A 70 t carrier has a box spine along its centre line, and this piece closes the top of one half of it. Measured from the carrier's middle and the floor, it runs from 0 to the back of the nose plate at 3738 mm, between two upright webs whose inner faces stand 100 mm either side of the centre line. The webs end at 775 mm, where removable deck covers lie on them; cables run inside the spine up to 718 mm. Lifting hooks come through slots in the covers at 1880 and 3400 mm and need room below, and fitters must reach the cables that cross at 800 mm. There the spine bends with 310 kN m, its bottom flange lying at 112 mm. 24 are needed a year.

The piece is a flat strip in a welded frame, so it is laser-cut from 25 mm S355 plate, 200 mm wide to fill the space between the webs and 3738 mm long.

It is meant to lie with its top 12 mm below the webs' edges. The fillet welds then stay under the deck covers, and the underside at 738 mm clears the cables.

Three round holes of 110 mm on the centre line, at 800, 1880 and 3400 mm, let a hand or a hook through. They leave 90 mm of width. If this flange carried the bending alone, 310 kN m over a depth of 0.64 m would give 484 kN, or 215 MPa on 90 × 25 mm. S355 takes that, and in fact the webs share it.

The part in CadQuery (millimetres):

```python
"""Spine top. z = 0 is its underside, 738 mm over the floor; y = 0 is the carrier's middle, x = 0 its centre line."""

import cadquery as cq

LENGTH = 7500
SKIN = 12
PLATE = 25
END_Y = LENGTH / 2
SPINE_X = 125
CROSSING_Y = (800, 1300, 1550, 3010)
POWER_WAY = CROSSING_Y[0]
END_SLOT_Y = 3400
MID_SLOT_Y = 1880

result = (
    cq.Workplane("XY")
    .box(2 * (SPINE_X - PLATE), END_Y - SKIN, PLATE, centered=(True, False, False))
    .cut(
        cq.Workplane("XY")
        .pushPoints([(0, y) for y in (END_SLOT_Y, MID_SLOT_Y, POWER_WAY)])
        .circle(110 / 2)  # hand holes
        .extrude(PLATE)
    )
)
```
